- An overload relay's heated strips also bend with the room's temperature, by 0.034 mm/K at the trip slide. This blade must move the latch's contact point by the same amount in the same direction.
- Datum: the latch's pivot, z up.
- Latch: a plastic moulding formed round the blade's upper end. It grips from z -15 up to z -10, with the blade's mid-plane at x -4.4.
- Trip slide: a screw point touches the blade's +x face at z -46.9 and pushes it toward -x, the way the strips bend as they warm. The latch spring gives 0.4 N there; latch friction comes on top.
- Room: the blade swings through openings 8 mm wide.
- Air from -5 to +50 °C; the shape must not creep over the years.
- One per relay, 50,000 a year.

Only a material that bends with temperature does this without extra parts, so the blade is flat bimetal, pierced and blanked.

- The free length is 46.9 - 15 = 31.9 mm. A grade with a specific deflection of 20e-6 per kelvin, 0.6 mm thick, moves 20e-6 × 31.9² / 0.6 = 0.034 mm/K.
- It is 7 mm wide, which leaves 0.5 mm on each side in the openings. With E at 135 GPa, usual for such a grade, its stiffness is about 1.6 N/mm, so 0.4 N bends it by 0.25 mm. Calibration allows for that.
- The upper end narrows to 5 mm and has a 2 mm hole. Plastic flows through the hole and keys the blade in the latch.
- The lower end runs 1.6 mm past the screw point.
- The side that expands more must face +x, toward the screw, so that warmth bows the blade toward -x. A symmetrical blank also fits the latch's mould back to front; it then doubles the error to 0.068 mm/K, or 2 mm between 20 and 50 °C. So one lower corner is cut off by 2 mm at 45°: the right-hand one, seen from the side that expands more. The cut passes 2.2 mm from the screw's axis.
- The strip is always fed the same side up. The first blank of each coil is warmed as a check: it must bulge toward the side that is to face +x.
- The latch's designer is asked to fill the same corner of the blade's slot in the mould, 2 mm at 45°, in the half that the blank is laid in. A blank put in back to front then stands about 1.7 mm proud there, which shows before the mould closes.
- The blanks are stabilised for 3 h at 260 °C, lying free, before moulding. This relieves the stresses from rolling and blanking that would otherwise shift the setting later.

CAD program (CadQuery, mm):

```python
"""Compensator. Bows 0.034 a kelvin the way the strips do, and so cancels the room's temperature.

Origin: the middle of the blade's lower end, at x -4.4, z -48.5 from the latch's pivot; z up.
"""

import cadquery as cq

BLADE_W = 7
BLADE_T = 0.6
BLADE_Z = (3.5, 42)
BLADE_ROOT = 37
CORNER = 2  # cut off at +y, so that the latch's mould takes the blade only with the side that expands more toward +x

blade = (
    cq.Workplane("XY")
    .box(BLADE_T, BLADE_W, BLADE_ROOT - BLADE_Z[0] - 1, centered=(True, True, False))
    .edges("|X")
    .fillet(0.5)
)
tongue = (
    cq.Workplane("XY")
    .box(BLADE_T, 5, BLADE_Z[1] - BLADE_Z[0], centered=(True, True, False))
    .edges("|X")
    .fillet(0.5)
)
blade = (
    blade.union(tongue)
    .faces(">X")
    .workplane(origin=(0, 0, BLADE_Z[1] - BLADE_Z[0] - 2.5))
    .hole(2)  # keys it in the latch
)

corner = (
    cq.Workplane("YZ")
    .polyline([(BLADE_W / 2 - CORNER, 0), (BLADE_W / 2, 0), (BLADE_W / 2, CORNER)])
    .close()
    .extrude(BLADE_T, both=True)
)
blade = blade.cut(corner)

result = blade
```
